- Job: the removable top of a crash cage for an indoor quadcopter of up to 20 g. It keeps walls and floor off the propellers and makes the craft roll upright when it lands on its back.
- Measure from the centre of the joint plane with the lower half, z up. The craft's centre of mass lies 3 to 4 mm below this point.
- Four propellers, 31 mm across, turn on a 34 mm square at z = 7.5.
- The lower half offers four bands on the diagonals, 47.5 mm in outer radius, 0.9 mm thick and about 28 mm long. Eight ribbed pegs stand up inside them, 1.28 mm over the ribs and 1.8 mm tall, at radius 44.8 mm and 12° either side of each diagonal.
- Room: up to z = 56 and 52 mm from the axis.
- It must come off by hand, without tools, and take its share of a 2 m fall (0.4 J).
- Moulds have no slides. Yearly number: 100,000.

With the centre of mass below the joint plane, a hemisphere centred on that plane can't balance upside down. Its 47.5 mm radius follows the lower bands. The propeller tips reach 39.5 mm from the axis, where the inside of the dome is at 46.0 mm, so about 6.5 mm is left for the ribs to give.

PA6, injection moulded, suits ribs of 1.2 × 0.9 mm that must flex rather than snap. Eight ribs spread from a central hub, where the sprue feeds them all evenly. Four run to the bands and four fork into arches between them. The corners between ribs are rounded against cracking.

Eight 4 mm bosses blend into the bands. Their 1.2 mm holes are 0.08 mm smaller than the pegs, and a 0.3 mm lead-in starts each peg. A 0.7 mm high nick at each band end lets a fingernail lift one band at a time. The walls of all openings lean toward one mould half or the other.

CAD program (build123d, mm):

```python
"""Upper cage."""

import functools
import math
from build123d import *

ON_BASE = (Align.CENTER, Align.CENTER, Align.MIN)
SHUT_OFF = 3
CAGE_R = 47.5
KNEE_R, KNEE_ANGLE, BASE_R = 17, 43, 40  # the basket's profile: a tight arc from the waist, then a wide one
RIB_W, RIB_T = 1.2, 0.9
BAND_H = 2.1
ARCH_HALF = 22.7
ARCH_RISE = {1: 27.7, -1: 29.2}  # on the hemisphere, before the basket is flattened
CORNER, FORK_CORNER = 1.2, 2.4  # set-back of the rounded corners between ribs
HUB_R = 5.4
DIMPLE_D, DIMPLE_DEPTH, PIP_D = 4.4, 0.25, 1.8
EYELET_D = 0.9
RING_R = 23.5
LUG_R, LUG_SPREAD, LUG_D, LUG_H, LUG_BLEND = 44.8, 12, 4, 2, 1.4
NICK_L, NICK_H = 0.6, 0.7  # under each end of the upper bands, for a fingernail
PEG_HOLE_D = 1.2


def slope(degrees):
    return math.tan(math.radians(degrees))


def polar(r, angle, z=0, across=0):
    """A point at radius r on the ray at that angle, moved sideways by across."""
    return Vector(r, across, z).rotate(Axis.Z, angle)


MID_R = CAGE_R - RIB_T / 2
KNEE_CENTRE = Vector(CAGE_R - KNEE_R, 0)
BASE_CENTRE = KNEE_CENTRE + Vector(KNEE_R - BASE_R, 0).rotate(Axis.Z, -KNEE_ANGLE)
LUG_ANGLES = [45 + 90 * k + side * LUG_SPREAD for k in range(4) for side in (-1, 1)]


@functools.cache
def dome(way, inset=0):
    """The solid under the upper (way 1) or over the lower (way -1) half's surface."""
    r = CAGE_R - inset
    with BuildPart() as solid:
        with BuildSketch(Plane.XZ):
            with BuildLine():
                if way > 0:
                    CenterArc((0, 0), r, 0, 90)
                    Polyline((0, r), (0, 0), (r, 0))
                else:
                    CenterArc(KNEE_CENTRE, KNEE_R - inset, 0, -KNEE_ANGLE)
                    base = CenterArc(BASE_CENTRE, BASE_R - inset, -KNEE_ANGLE, KNEE_ANGLE - 82)
                    Polyline(base @ 1, (0, (base @ 1).Y), (0, 0), (r, 0))
            make_face()
        revolve(axis=Axis.Z)
    return solid.part


def on_sphere(y, z):
    return Vector(math.sqrt(MID_R**2 - y * y - z * z), y, z)


def draped(p, way):
    """A point of the hemisphere as it is (way 1), or let down onto the basket (way -1)."""
    if way > 0:
        return p
    r = math.hypot(p.X, p.Y)
    knee = r > KNEE_CENTRE.X + (KNEE_R - RIB_T / 2) * math.cos(math.radians(KNEE_ANGLE))
    centre, radius = (KNEE_CENTRE, KNEE_R) if knee else (BASE_CENTRE, BASE_R)
    depth = math.sqrt(max((radius - RIB_T / 2) ** 2 - (r - centre.X) ** 2, 0)) - centre.Y
    return Vector(p.X, p.Y, -math.copysign(depth, p.Z))


def arch_size(way, side):
    """Half width and rise of an arch's outer (side 1) or inner (side -1) edge."""
    rise = ARCH_RISE[way]
    stretch = (draped(on_sphere(0, rise + 0.5), way) - draped(on_sphere(0, rise - 0.5), way)).length
    return ARCH_HALF + side * RIB_W / 2 * math.cos(math.asin(ARCH_HALF / MID_R)), rise + side * RIB_W / 2 / stretch


def cutter(sides, eye, look):
    """A tapered plug through an outline of several sides, whose gaps are closed by rounded corners.
    The wall at each point aims at eye(point); the plug's ends are square to look."""
    wires = []
    for level in (min(p.dot(look) for side in sides for p in side) - 2, CAGE_R + 1):
        edges = [Edge.make_spline([p + (p - eye(p)) * ((level - p.dot(look)) / (p - eye(p)).dot(look)) for p in side], parameters=list(range(len(side)))) for side in sides]
        ring = []
        for a, b in zip(edges, edges[1:] + edges[:1]):
            pull = (b @ 0 - a @ 1).length * 0.4
            ring += [a, Edge.make_bezier(a @ 1, a @ 1 + (a % 1) * pull, b @ 0 - (b % 0) * pull, b @ 0)]
        wires.append(Wire(ring))
    return Solid.make_loft(wires, ruled=True)


@functools.cache
def windows(way):
    """The eight windows between the ribs. Their walls all lean toward the mould's cavity."""
    half, rise = arch_size(way, 1)
    w = RIB_W / 2
    crest = HUB_R if way > 0 else RING_R + w
    crest_z = math.sqrt(MID_R**2 - crest**2)
    band_z = BAND_H / abs(draped(on_sphere(0, 1), way).Z)
    first, last = math.acos(w / half), math.asin(band_z / rise)
    arch = [on_sphere(half * math.cos(t), rise * math.sin(t)) for t in (first + (last - first) * k / 12 for k in range(13))]

    def rib(z):
        return on_sphere(-w, z).rotate(Axis.Z, 45)

    def level(z, angle):
        return on_sphere(0, z).rotate(Axis.Z, angle)

    def eye(p):
        inward = (MID_R - math.hypot(p.X, p.Y)) / (MID_R - crest)
        return polar(HUB_R + 3 + inward * (crest - HUB_R), 22.5, inward * (crest - HUB_R) * 1.8)

    sides = [
        Edge.make_three_point_arc(on_sphere(w, crest_z), on_sphere(w, (crest_z + rise) / 2), arch[0]),
        Edge.make_spline(arch),
        Edge.make_three_point_arc(arch[-1], level(band_z, 37), rib(band_z)),
        Edge.make_three_point_arc(rib(band_z), rib(rise), rib(crest_z)),
        Edge.make_three_point_arc(rib(crest_z), level(crest_z, 22.5), on_sphere(w, crest_z)),
    ]
    backs = [CORNER, FORK_CORNER if way > 0 else CORNER * 1.4, CORNER, CORNER, CORNER]
    outline = []
    for side, start, end in zip(sides, backs, backs[1:] + backs[:1]):
        run = side.length - start - end
        outline.append([draped(side.position_at(start + run * k / 10, position_mode=PositionMode.LENGTH), way) for k in range(11)])
    one = cutter(outline, eye, polar(1, 22.5, way * 1.1).normalized())
    return [c.rotate(Axis.Z, 90 * k) for c in (one, one.mirror(Plane.XZ)) for k in range(4)]


@functools.cache
def openings(way):
    """The four large openings under the arches. Their walls lean toward the mould's core."""
    half, rise = arch_size(way, -1)
    sides = [[draped(on_sphere(half * math.cos(t), rise * math.sin(t)), way) for t in (math.radians(start + 8 * k) for k in range(13))] for start in (-13, 97)]
    one = cutter(sides, lambda p: Vector(0 if way > 0 else CAGE_R / 2, 0, 0), Vector(1, 0, 0))
    return [one.rotate(Axis.Z, 90 * k) for k in range(4)]


@functools.cache
def lug_columns(way, height):
    """The outlines of the eight joint bosses, each blended into its band, drawn from the waist with the shut-off angle."""
    edge = LUG_D / 2 + LUG_BLEND
    band = math.sqrt((CAGE_R - RIB_T - LUG_BLEND) ** 2 - edge**2) - LUG_R + RIB_T / 3  # the blend starts here, and runs out within the band's wall
    with BuildPart() as column:
        for z in (0, height):
            half = LUG_D / 2 + (z - LUG_H) * slope(SHUT_OFF)
            with BuildSketch(Plane.XY.offset(way * z)):
                with BuildLine():
                    ThreePointArc((0, half), (-half, 0), (0, -half))
                    Line((0, -half), (band, -half))
                    blend = TangentArc((band, -half), (band + edge - half, -edge), tangent=(1, 0))
                    Polyline(blend @ 1, (LUG_D, -edge), (LUG_D, half), (0, half))
                make_face()
        loft(ruled=True)
    one = column.part.translate((LUG_R, 0, 0)).rotate(Axis.Z, 45 + LUG_SPREAD)
    return [c.rotate(Axis.Z, 90 * k) for c in (one, one.mirror(Plane.XZ)) for k in range(4)]


@functools.cache
def lugs(way):
    """The eight joint bosses inside the waist bands."""
    with BuildPart() as bosses:
        add(lug_columns(way, LUG_H))
        add(dome(way, RIB_T / 2), mode=Mode.INTERSECT)
    return bosses.part


@functools.cache
def nicks():
    """Notches at the seam, in which a fingernail levers the bands apart right beside their pegs."""
    half = arch_size(1, -1)[0] + NICK_L
    with BuildPart() as notches:
        for angle in (0, 90):
            with BuildSketch(Plane.YZ.rotated((0, 0, angle))):
                Trapezoid(2 * half + NICK_H * 1.2, NICK_H, 60, align=(Align.CENTER, Align.MIN))
            extrude(amount=CAGE_R, both=True)
    return notches.part


def lug_places(z=0):
    return Locations(*[polar(LUG_R, a, z) for a in LUG_ANGLES])


@functools.cache
def hub_marks():
    """The dimple round the gate on the hub, and the eyelet in the fork on the +y side."""
    with BuildPart() as marks:
        with Locations((0, 0, CAGE_R - DIMPLE_DEPTH)):
            Cone(DIMPLE_D / 2 - 0.5, DIMPLE_D / 2 + 1.5, 4 * DIMPLE_DEPTH, align=ON_BASE)
            Cylinder(PIP_D / 2, 4 * DIMPLE_DEPTH, align=ON_BASE, mode=Mode.SUBTRACT)
        with Locations(on_sphere(0, ARCH_RISE[1] + 0.5).rotate(Axis.Z, 90)):
            Cone(EYELET_D / 2 - 0.2, EYELET_D / 2 + 0.2, 4)
    return marks.part


@functools.cache
def peg_holes():
    with BuildPart() as holes:
        with lug_places():
            Cylinder(PEG_HOLE_D / 2, LUG_H, align=ON_BASE)
            Cone(PEG_HOLE_D / 2 + 0.3, PEG_HOLE_D / 2, 0.3, align=ON_BASE)
    return holes.part


with BuildPart() as cage:
    add(dome(1))
    add(dome(1, RIB_T), mode=Mode.SUBTRACT)
    for gap in windows(1) + openings(1):
        add(gap, mode=Mode.SUBTRACT)
    add(hub_marks(), mode=Mode.SUBTRACT)
    add(lugs(1))
    add(nicks(), mode=Mode.SUBTRACT)
    add(peg_holes(), mode=Mode.SUBTRACT)

result = cage.part
```
